The plastic apron below the instrument's door needs two supports that tie it to the base plate. Design one; both are alike, so 800 a year.

Datum: the base plate's front edge, at its top face. The apron has two screw bosses for 2.9 mm tapping screws, one above the other, 20 and 65 mm up. Their end faces lie 6 mm in front of the datum. Above them the apron has a ledge whose underside is 77.8 mm up. The base has an M5 thread 14 mm behind the edge, in line with the bosses.

Someone may slam or lean on the door, which then presses the ledge down with 100 N, all of it over one support. It lands on a bumper on the ledge, 17 mm in front of the datum. There is 14 mm of room to each side of the bosses' line. Indoor air, the odd splash.

The 100 N should go into the base through metal, not through two tapping screws in plastic. So the upright reaches to 77.7 mm, 0.1 mm under the ledge, and carries it as soon as it gives.

It is a simple angle of 3 mm DC01, 20 mm wide, laser-cut and bent once. The upright stands flat against the boss faces, and the foot runs back over the base to its M5 screw.

The door presses ahead of the base's edge, so the load bends the foot. The lever is 17 mm, and 1700 N mm on a 20 x 3 mm section is 57 MPa; DC01 yields at 140 MPa or more. The bumper is also 11 mm ahead of the upright, so the apron tilts forward and pulls on the upper tapping screw: 1100 N mm over the 45 mm between the bosses is about 25 N, which is little for it.

The screw holes, 3.4 mm for the bosses and 5.5 mm for the base, are drilled after bending, so the bend's tolerance doesn't shift them. Their clearance lets the apron be lined up before tightening. Zinc plating is enough for the place.

CAD program (build123d, mm):

```python
"""Apron bracket.

z = 0 is the base's top face and x = 0 the bosses' line; y runs to the rear, from 32 mm in front of the base's edge.
APRON_Z, APRON_BOSS_Z and BASE_Z count from 30 mm below the base's top face.
"""

from math import cos, radians, sin, tan
from build123d import *

WALL, SHEET, PLATE = 3.5, 1.5, 3  # the apron's wall, the sheet that flange() takes unless told, this bracket's sheet
APRON_Z = 110.5
APRON_RISE = 1.8
APRON_BOSS_X, APRON_BOSS_Z, APRON_BOSS_Y, APRON_BRACKET_W = (152, 300), (50, 95), 26, 20
BASE_Z = 24
BASE_T = 6
FLOOR = BASE_Z + BASE_T
CLEAR = {3: 3.4, 4: 4.5, 5: 5.5}
UP = (0, 0, 1)
DOWN = (0, 0, -1)
FRONT = (0, -1, 0)
REAR = (0, 1, 0)
STAND = (Align.CENTER, Align.CENTER, Align.MIN)


def toward(point, way, side=None):
    """A place whose z points along way."""
    return Plane(point, x_dir=side, z_dir=way).location


APRON_FEET = [(x, 46) for x in APRON_BOSS_X]


def block(x, y, z, mode=Mode.ADD):
    with Locations((sum(x) / 2, sum(y) / 2, sum(z) / 2)):
        Box(abs(x[1] - x[0]), abs(y[1] - y[0]), abs(z[1] - z[0]), mode=mode)


def bore(points, way, d, depth):
    with Locations(*[toward(p, way) for p in points]):
        Cylinder(d / 2, depth, align=STAND, mode=Mode.SUBTRACT)


def flange(start, end, out, up, leg, t=SHEET, angle=90):
    """A bend of inner radius t and its leg, on a sheet's edge; start and end lie on the face that it turns toward."""
    run = Vector(end) - Vector(start)
    spot = lambda r, a: (r * sin(radians(a)), t - r * cos(radians(a)))
    tip = lambda r: (spot(r, angle)[0] + leg * cos(radians(angle)), spot(r, angle)[1] + leg * sin(radians(angle)))
    with BuildSketch(Plane(start, x_dir=out, z_dir=Vector(out).cross(Vector(up)))) as section:
        with BuildLine():
            ThreePointArc(spot(t, 0), spot(t, angle / 2), spot(t, angle))
            Polyline(spot(t, angle), tip(t), tip(2 * t), spot(2 * t, angle))
            ThreePointArc(spot(2 * t, angle), spot(2 * t, angle / 2), spot(2 * t, 0))
            Line(spot(2 * t, 0), spot(t, 0))
        make_face()
    extrude(section.sketch, amount=run.length, dir=run.normalized())


y, half, top = APRON_BOSS_Y + PLATE, APRON_BRACKET_W / 2, APRON_Z - WALL + APRON_BOSS_Y * tan(radians(APRON_RISE)) - FLOOR - 0.1
with BuildPart() as bracket:
    block((-half, half), (APRON_BOSS_Y, y), (2 * PLATE, top))
    flange((-half, y, 2 * PLATE), (half, y, 2 * PLATE), DOWN, REAR, 22, t=PLATE)
    bore([(0, y, z - FLOOR) for z in APRON_BOSS_Z], FRONT, CLEAR[3], PLATE)
    bore([(0, APRON_FEET[0][1], 0)], UP, CLEAR[5], PLATE)

result = bracket.part
```
